We need 1,500 a year of the head that tilts in a robot's wrist and carries the tool's own drive. All positions run from the crossing of tilt axis and tool axis. To the left, 26 mm out, a reducer's output face drives the head: 92 mm round, with six M8 screws coming through it on a 70 mm circle, in pairs 26° apart. A 6 mm dowel stands 8 mm out of that face, on the same circle, midway between the rear pair and the lower one. The reducer's case, 110 mm round, stands still round the output from 30 mm outward. From the right a fixed 60 mm trunnion reaches in to 24 mm, with a ball bearing 60 × 78 × 10 and a seal 60 × 85 × 8 round it; the fork's cheek stands 56 mm out.

On the tool axis, 88 mm ahead, sits a second reducer, with an 80 mm body 20 mm deep and eight M5 on 92 mm. Its input shaft runs in two bearings, 47 mm outside, from 26 to 50 mm, and ends in a mitre gear 44 mm across that meets its mate at the crossing. The gears run in oil. The tilt drive peaks at 600 N m.

Two crossed bores with five fitted seats have to stay square to each other. A short, stiff casting does that: ductile iron on one core, milled from four sides.

The left reducer locates the head, in a seat 92 mm wide and 3 mm deep. Its six M8, at about 29 kN each and a friction of 0.12, hold 6 × 29 × 0.12 × 35 = 730 N m against the 600 N m peak. They bite 10.5 mm, which is enough in iron.

On the right the support bearing's outer ring is pressed in, because it turns under the load; the trunnion can slide in the inner ring, so the two sides do not fight. The seal sits outside it, and the face ends 2 mm short of the cheek. A 46 mm bore gives the mitre gears room. The shaft's bearings stand between a shoulder and a circlip groove. An oil plug sits at the rear.

CAD program (build123d, mm):

```python
"""Tilt housing."""

from functools import cache
from math import cos, radians, sin, tan
from types import SimpleNamespace as Sizes
from build123d import *

DRAFT = 1.5
SLOPE = tan(radians(DRAFT))
LEAD_IN = 0.5
TIGHT = 0.01
MARK_DEPTH = 1.5
DOWEL_D, DOWEL_FLOAT = 6, 0.5  # a dowel that only clocks a piece stands in a slot, with this much room each way
PITCH = {3: 0.5, 4: 0.7, 5: 0.8, 6: 1, 8: 1.25, 10: 1.5, 12: 1.75, 16: 2}
TAP_DRILL = {3: 2.5, 4: 3.3, 5: 4.2, 6: 5, 8: 6.8, 10: 8.5, 12: 10.2, 16: 14}
CENTRE = [(0, 0)]
UP = (0, 0, 1)
LEFT = (0, 1, 0)
RIGHT = (0, -1, 0)
FRONT = (1, 0, 0)
REAR = (-1, 0, 0)
TILT_PLUG_X = -46
TILT_R, TILT_RIGHT, TILT_LEFT, SEAT_6_X = 49, -54, 26, 88
TRUNNION_D = 60
JOURNAL_Z = 26
MITRE_BEARING = "6005"
REDUCERS = {
    1: Sizes(name="hollow cycloidal reducer, 37.5 to 1, 1960 N m", ratio=37.5, flange=(310, 0, 70), case=(270, -15, 70), out=(236, -14, 80), grip=59, pcd=290, count=16, first=19.25, m=10, out_m=12, out_pcd=190, out_group=(6, 16, -30), kg=(17, 22, 2)),
    2: Sizes(name="cycloidal reducer, 185 to 1, 3720 N m", ratio=185, flange=(295, 0, 24), case=(250, -58, 52), out=(222, -56, 60), grip=24, pcd=272, count=24, first=7.5, m=12, out_m=12, out_pcd=192, out_group=(7, 12.5, 90), kg=(14, 27, 0.6)),
    3: Sizes(name="cycloidal reducer, 156 to 1, 1600 N m", ratio=156, flange=(238, 0, 18), case=(190, -44, 43), out=(160, -42, 50), grip=18, pcd=214, count=18, first=0, m=10, out_m=12, out_pcd=128, out_group=(5, 18.5, -90), kg=(8, 13, 0.6)),
    5: Sizes(name="cycloidal reducer, 41 to 1, 245 N m", ratio=41, flange=(133, -6, 0), case=(110, -6, 33), out=(92, -6, 37), grip=6, pcd=123, count=12, first=15, m=5, out_m=8, out_pcd=70, out_group=(2, 26, 60), kg=(1.2, 2, 0.12)),
    6: Sizes(name="cycloidal reducer, 59 to 1, 100 N m", ratio=59, flange=(104, 0, 8), case=(80, -20, 20), out=(66, -19, 25), grip=8, pcd=92, count=8, first=22.5, m=5, out_m=6, out_pcd=46, out_group=(2, 60, 0), kg=(0.8, 1.1, 0.1)),
}
BEARINGS = {"6001": (12, 28, 8), "6005": (25, 47, 12), "6006": (30, 55, 13), "16007": (35, 62, 9), "61802": (15, 24, 5), "61812": (60, 78, 10), "61907": (35, 55, 10), "32916": (80, 110, 20), "32920": (100, 140, 25)}
SEALS = {12: (22, 7), 25: (47, 7), 30: (55, 7), 60: (85, 8), 70: (90, 10), 140: (160, 13)}  # DIN 3760, all with a garter spring
CIRCLIPS = {size: Sizes(groove=groove, slot=slot, t=t, width=width, lug=lug, gap=gap, hole=hole) for size, groove, slot, t, width, lug, gap, hole in (
    (12, 11.5, 1.1, 1, 1.8, 3.3, 3.3, 1.7), (25, 23.9, 1.3, 1.2, 3, 4.4, 4.2, 2), (30, 28.6, 1.6, 1.5, 3.5, 5, 4.2, 2),  # DIN 471
    (28, 29.4, 1.3, 1.2, 2.9, 4.8, 5.4, 2), (47, 49.5, 1.85, 1.75, 4.4, 6.4, 7.3, 2.5), (55, 58, 2.15, 2, 5, 6.8, 8, 2.5))}  # DIN 472


def seat(way, x=0, y=0, z=0):
    """A work plane at a point, facing one of the six ways."""
    return Plane((x, y, z), x_dir=LEFT if way[0] else FRONT, z_dir=way)


def polar(r, angle, centre=(0, 0)):
    return centre[0] + r * cos(radians(angle)), centre[1] + r * sin(radians(angle))


def ring(pcd, count, first=0):
    return [polar(pcd / 2, first + 360 * k / count) for k in range(count)]


def groups(pcd, count, pitch, first):
    """Three groups of holes, as between the cranks of a cycloidal reducer."""
    return [polar(pcd / 2, first + 120 * g + pitch * (k - (count - 1) / 2)) for g in range(3) for k in range(count)]


def flip(points):
    """The same points, seen from the other side."""
    return [(u, -v, *rest) for u, v, *rest in points]


def oblong(u0, u1, v0, v1, r):
    return [(u0, v0, r), (u1, v0, r), (u1, v1, r), (u0, v1, r)]


def corner_arcs(corners):
    """Start, middle and end of the arc at each corner (u, v, radius) of a closed outline."""
    points = [Vector(c[0], c[1]) for c in corners]
    for k, (corner, p) in enumerate(zip(corners, points)):
        r = corner[2] if len(corner) > 2 else 0
        a, b = (points[k - 1] - p).normalized(), (points[(k + 1) % len(points)] - p).normalized()
        half = radians(a.get_angle(b)) / 2
        yield (p + a * r / tan(half), p + (a + b).normalized() * (r / sin(half) - r), p + b * r / tan(half)) if r else (p, None, p)


def outline(corners):
    """The face inside corners (u, v, radius)."""
    arcs, edges = list(corner_arcs(corners)), []
    for (start, middle, end), following in zip(arcs, arcs[1:] + arcs[:1]):
        if middle is not None:
            edges.append(Edge.make_three_point_arc(start, middle, end))
        if (following[0] - end).length > 1e-6:
            edges.append(Edge.make_line(end, following[0]))
    face = Face(Wire(edges))
    return face if face.normal_at().Z > 0 else outline(corners[::-1])


def grown(corners, by):
    """The outline moved outward by a distance."""
    points = [Vector(c[0], c[1]) for c in corners]
    hand = 1 if sum(a.cross(b).Z for a, b in zip(points, points[1:] + points[:1])) > 0 else -1
    out = []
    for k, (corner, p) in enumerate(zip(corners, points)):
        a, b = (p - points[k - 1]).normalized(), (points[(k + 1) % len(points)] - p).normalized()
        q = p + Vector(a.Y + b.Y, -a.X - b.X) * (hand * by / (1 + a.dot(b)))
        r = corner[2] if len(corner) > 2 else 0
        out.append((q.X, q.Y, max(r + (by if hand * a.cross(b).Z > 0 else -by), 0.5) if r else 0))
    return out


def prism(plane, corners, height, mode=Mode.ADD):
    return extrude(plane * outline(corners), height, dir=plane.z_dir, mode=mode)


def lofted(plane, sections, mode=Mode.ADD, ruled=True):
    """A body through outlines at heights above a plane."""
    return add(Solid.make_loft([plane.offset(height) * outline(corners).outer_wire() for height, corners in sections], ruled), mode=mode)


def drafted(plane, corners, *heights, mode=Mode.ADD):
    """An outline drawn from the parting plane to one side or both, with draft."""
    return lofted(plane, [(h, grown(corners, -abs(h) * SLOPE)) for h in sorted((0, *heights))], mode)


def revolved(plane, corners, mode=Mode.ADD, at=(0, 0)):
    """Corners (radius, height, corner radius) turned about the plane's normal."""
    origin = plane.from_local_coords(at)
    return revolve(Plane(origin, x_dir=plane.x_dir, z_dir=-plane.y_dir) * outline(corners), Axis(origin, plane.z_dir), mode=mode)


def lying(plane, corners, pull):
    """A round body whose axis lies in the parting: its two ends are roofed, for draft along the pull."""
    (r0, z0), (r1, z1) = corners[0][:2], corners[-1][:2]
    with BuildPart() as body:
        revolved(plane, [(0, z0 - 6), (r0, z0 - 6), *corners[1:-1], (r1, z1 + 6), (0, z1 + 6)])
        drafted(Plane(plane.origin, x_dir=plane.z_dir, z_dir=pull), oblong(z0 - r0 * SLOPE, z1 + r1 * SLOPE, -200, 200, 0), -180, 180, mode=Mode.INTERSECT)
    add(body.part)


def sink(plane, points, corners):
    """Takes a turned form away at each point."""
    form = revolved(Plane.XY, corners, Mode.PRIVATE).solid()
    add([plane.location * Pos(*at) * form for at in points], mode=Mode.SUBTRACT)


FEATURES = []


def feature(kind, name, plane=Plane.XY, **sizes):
    FEATURES.append(Sizes(kind=kind, name=name, plane=plane, **sizes))


def faced(name, plane):
    """All stock above the plane."""
    feature("face", name, plane)
    prism(plane, oblong(-700, 700, -700, 700, 0), 30, Mode.SUBTRACT)


def bored(name, plane, d, depth, at=(0, 0), above=0, cored=0, island=0, fit=False):
    """A round seat. One that fits is finished, with a lead-in; an island is a spigot left standing."""
    feature("bore", name, plane, d=d, depth=depth, at=at, above=above, cored=cored, island=island, fit=fit)
    wall = [(d / 2, -LEAD_IN), (d / 2 + LEAD_IN, 0)] if fit and not above else [(d / 2, above)]
    spigot = [(island / 2 - LEAD_IN, above), (island / 2, above - LEAD_IN)] if island else [(0, above)]
    sink(plane, [at], [(island / 2, -depth), (d / 2, -depth), *wall, *spigot])


def drill_point(d):
    return d / 2 * tan(radians(20))


def tapped(name, plane, points, m, depth, pitch=None, drill_to=None, through=False):
    pilot = m - pitch if pitch else TAP_DRILL[m]
    pitch = pitch or PITCH[m]
    drill_to = drill_to or depth + 3 * pitch
    feature("tap", name, plane, points=points, m=m, depth=depth, pitch=pitch, pilot=pilot, drill_to=drill_to, through=through)
    depth += 2.5 * pitch * through
    sink(plane, points, [(0, -drill_to - drill_point(pilot)), (pilot / 2, -drill_to), (pilot / 2, -depth), (m / 2, -depth), (m / 2, 0), (0, 0)])


def spotted(name, plane, points, d, above):
    """Flat seats for screw heads, down to the plane."""
    feature("spot", name, plane, points=points, d=d, above=above)
    sink(plane, points, oblong(0, d / 2, 0, above, 0))


def oil_ports(name, plane, points, wall):
    """M10 x 1, for DIN 908 plugs."""
    spotted(name, plane, points, 16, 4)
    tapped(name, plane, points, 10, 11, pitch=1, drill_to=max(wall, 14))


def zero_mark(axis, plane, start, end):
    feature("notch", f"zero mark of axis {axis}", plane, points=[start, end], depth=MARK_DEPTH)
    a, b = (plane.from_local_coords(p) for p in (start, end))
    lofted(Plane(a, x_dir=b - a, z_dir=plane.z_dir), [(r - MARK_DEPTH, oblong(-r, (b - a).length + r, -r, r, r)) for r in (0.1, MARK_DEPTH + 2)], Mode.SUBTRACT)


def dowel_slot(plane, points, depth=9, toward=(0, 0)):
    """As wide as the dowel, and long toward the pilot or the other dowel that centres the piece."""
    for at in map(Vector, points):
        along, r = (at - Vector(toward)).normalized(), DOWEL_D / 2
        corners = [(*tuple(at + along * u + Vector(-along.Y, along.X) * v)[:2], r) for u, v, _ in oblong(-r - DOWEL_FLOAT, r + DOWEL_FLOAT, -r, r, r)]
        feature("slot", "slot of a dowel", plane, corners=corners, width=DOWEL_D, depth=depth)
        prism(plane.offset(-depth), corners, depth, Mode.SUBTRACT)


def inner_groove(name, plane, bore, d, width):
    """In a milled bore, upward from the plane."""
    feature("recess", name, plane, d=d, width=width, bore=bore)
    sink(plane, CENTRE, oblong(0, d / 2, 0, width, 0))


def clip_z(name):
    """Where a bevel shaft's two bearings end."""
    return JOURNAL_Z + 2 * BEARINGS[name][2]


def bevel_seat(plane, mouth, clear_to, name=MITRE_BEARING):
    """The seat of a bevel shaft's two bearings, with a DIN 472 groove; the plane lies at the apex."""
    d = BEARINGS[name][1]
    bored("room for the bevel gear", plane.offset(mouth), 45, mouth - clear_to)
    bored("seat of the bevel shaft's bearings", plane.offset(mouth), d, mouth - JOURNAL_Z, cored=45, fit=True)
    inner_groove("circlip groove", plane.offset(clip_z(name)), d, CIRCLIPS[d].groove, CIRCLIPS[d].slot)


def case_holes(axis):
    return ring(REDUCERS[axis].pcd, REDUCERS[axis].count, REDUCERS[axis].first)


def output_holes(axis):
    return groups(REDUCERS[axis].out_pcd, *REDUCERS[axis].out_group)


def output_dowel(axis):
    """Between two groups of screws."""
    return [polar(REDUCERS[axis].out_pcd / 2, REDUCERS[axis].out_group[2] + 180)]


TILT_PLUG = seat(REAR, TILT_PLUG_X)


@cache
def tilt_housing_outside():
    with BuildPart() as tilt:
        lying(seat(LEFT), [(TILT_R, TILT_RIGHT - 2.5), (TILT_R, TILT_LEFT + 5.5)], UP)
        lying(seat(FRONT), [(29, 20), (38, 52, 10), (52, 72, 6), (52, SEAT_6_X + 2.5)], UP)
    return tilt.part


def tilt_housing_room():
    with BuildPart() as room:
        lying(seat(LEFT), [(26, TILT_RIGHT - 30), (26, -28, 3), (20, -27), (20, TILT_LEFT + 32)], UP)
        lying(seat(FRONT), [(19, 0), (19, SEAT_6_X - 18), (36, SEAT_6_X - 17, 3), (36, SEAT_6_X + 30)], UP)
    return room.part


left, right, nose = seat(LEFT, y=TILT_LEFT + 3), seat(RIGHT, y=TILT_RIGHT), seat(FRONT, SEAT_6_X)
with BuildPart() as tilt:
    add(tilt_housing_outside())
    add(tilt_housing_room(), mode=Mode.SUBTRACT)
    bored("right face", right, 2 * TILT_R + 4, 0, above=5)
    bored("seat of the seal", right, SEALS[60][0], 9, fit=True)
    bored("seat of the support bearing", right.offset(-9), BEARINGS["61812"][1] - 2 * TIGHT, 11, fit=True)
    bored("room for the trunnion", right.offset(-20), TRUNNION_D + 10, 4)
    bored("room for its end", right.offset(-24), TRUNNION_D + 2, 8)
    bored("room for the bevel gears", right.offset(-32), 46, 49)
    bored("room for reducer 5", left, REDUCERS[5].case[0] + 4, 0, above=16)
    bored("seat of reducer 5", left, REDUCERS[5].out[0], 3, fit=True)
    tapped("screws of reducer 5", left.offset(-3), output_holes(5), 8, 12.5, drill_to=14.5)
    dowel_slot(left.offset(-3), flip(output_dowel(5)))
    faced("face of reducer 6", nose)
    bored("seat of reducer 6", nose, REDUCERS[6].case[0], 21, fit=True)
    bevel_seat(seat(FRONT), SEAT_6_X - 21, 8)
    tapped("screws of reducer 6", nose, case_holes(6), 5, 10)
    zero_mark("5 and 6", nose, (47, 0), (55, 0))
    oil_ports("oil plug of the mitre gears", TILT_PLUG, CENTRE, 26)

result = tilt.part
```
